Needed: a stiffener inside the thin side wall of a robot's hull, where a track frame is mounted. 120 a year.

- Datum: the corner of the wall's inner face and the floor's top. The fold there has a 2 mm inside radius.
- Two round bosses, 15.9 mm in diameter, come through the wall at heights 46 and 82, and end 22 mm inboard.
- The bosses carry the frame. The robot's weight puts up to 167 N upward on one rib's pair, 84 mm outside the wall, or 14 N m.
- Wall and floor are 1.9 mm aluminium 5052.
- The rim is 255 mm above the floor. Cables pass 45 mm from the wall.
- Bilge water must be able to run past along the corner.

The moment acts in a vertical plane across the wall, so a flat plate standing on edge in that plane resists it best. It is laser-cut from the same 1.9 mm 5052 as the wall, and welded in.

Up to 108 mm above the floor the rib is 38 mm deep. Its full section there has a modulus of 1.9 × 38² / 6 = 457 mm³, so 14 N m gives 31 MPa, without counting the wall. Above that it tapers to 10 mm, as the moment fades towards the rim, and it stops 5 mm short of it.

Two slots, 22 mm deep and 16.1 mm high, take the bosses to their full inner length. The bosses are welded into them and close the section again. An 8 mm corner is cut off at the bottom, which clears the hull's fold and lets water pass.

The model, in build123d:

```python
"""Hull rib. Takes the moment of two frame bosses off the thin wall. x points inboard from the wall, y is the height above the floor."""

from build123d import *

SHEET = 1.9
HULL_BOTTOM = 40
FLOOR_Z = HULL_BOTTOM + SHEET
RIB_W, RIB_TIP, RIB_KNEE, RIB_TOP, RIB_SEAT, RIB_LIMBER = 38, 10, 150, 292, 22, 8
POST_BOLT_ZS = (124, 88)
FRAME_BOSS_D = 15.875

knee, top = RIB_KNEE - FLOOR_Z, RIB_TOP - FLOOR_Z
with BuildPart() as rib:
    with BuildSketch():
        Polygon((RIB_LIMBER, 0), (RIB_W, 0), (RIB_W, knee), (RIB_TIP, top), (0, top), (0, RIB_LIMBER), align=None)
        with Locations(*[(0, z - FLOOR_Z) for z in POST_BOLT_ZS]):
            Rectangle(2 * RIB_SEAT, FRAME_BOSS_D + 0.2, mode=Mode.SUBTRACT)
    extrude(amount=SHEET)

result = rib.part
```
